- Holds the outer ring of a slim crossed roller bearing, 60 × 76 × 8, in the aluminium nose of a welding robot. The nose may run 40 K above room temperature.
- Datum: the bearing's back face, z = 0; its front face is at z = 8.
- Nose: bore Ø80, with a shoulder at z = −3 that carries a shim of about 0.5 mm.
- A ring nut, Ø71 inside, presses from the front and must clamp the bearing ring itself.
- A gear hub of Ø66 turns inside, behind the bearing. The bearing's outer ring measures Ø68.5 inside.
- Load: a 6 kg tool centred about 125 mm ahead of the bearing.
- 800 a year.

Set straight into aluminium, the bearing would lose its seat when warm: 76 mm × 11 millionths × 40 K opens the bore by 0.03 mm. A steel cup grows with the bearing. Its own looser fit in the nose does no harm, since the nut clamps the stack endwise.

C45 tube is turned, with outside, seat and lip cut in one chucking so that they run true to each other. The wall is 2 mm. The lip is 2.5 mm thick, to fill the space between shim and bearing. Its 71 mm bore supports the outer ring over 2.5 mm and clears the turning hub by the same amount.

The rim ends at z = 7.7, 0.3 mm short of the bearing's face, so the nut always lands on the bearing first.

The part in CadQuery (millimetres):

```python
"""Bearing cup."""

import cadquery as cq

PLAY = 0.04  # a pilot's usual clearance, on diameter; this cup has half of it

BEARING_D = 76
BEARING_W = 8
BEARING_CUP_D = 80
BEARING_CUP_LIP = 2.5
LIP_BORE = 71


def bearing_cup_profile():
    """From the bearing's seat; the rim stops short of the bearing's face, so that the nut bears on the ring."""
    rim, bore = BEARING_W - 0.3, (BEARING_D + 0.01) / 2
    r = (BEARING_CUP_D - PLAY / 2) / 2
    return [
        (r - 0.3, -BEARING_CUP_LIP),
        (r, -BEARING_CUP_LIP + 0.3),
        (r, rim - 0.3),
        (r - 0.3, rim),
        (bore + 0.3, rim),
        (bore, rim - 0.3),
        (bore, 0),
        (LIP_BORE / 2, 0),
        (LIP_BORE / 2, -BEARING_CUP_LIP),
    ]


cup = cq.Workplane("XZ").polyline(bearing_cup_profile()).close().revolve(360, (0, 0), (0, 1))

result = cup
```
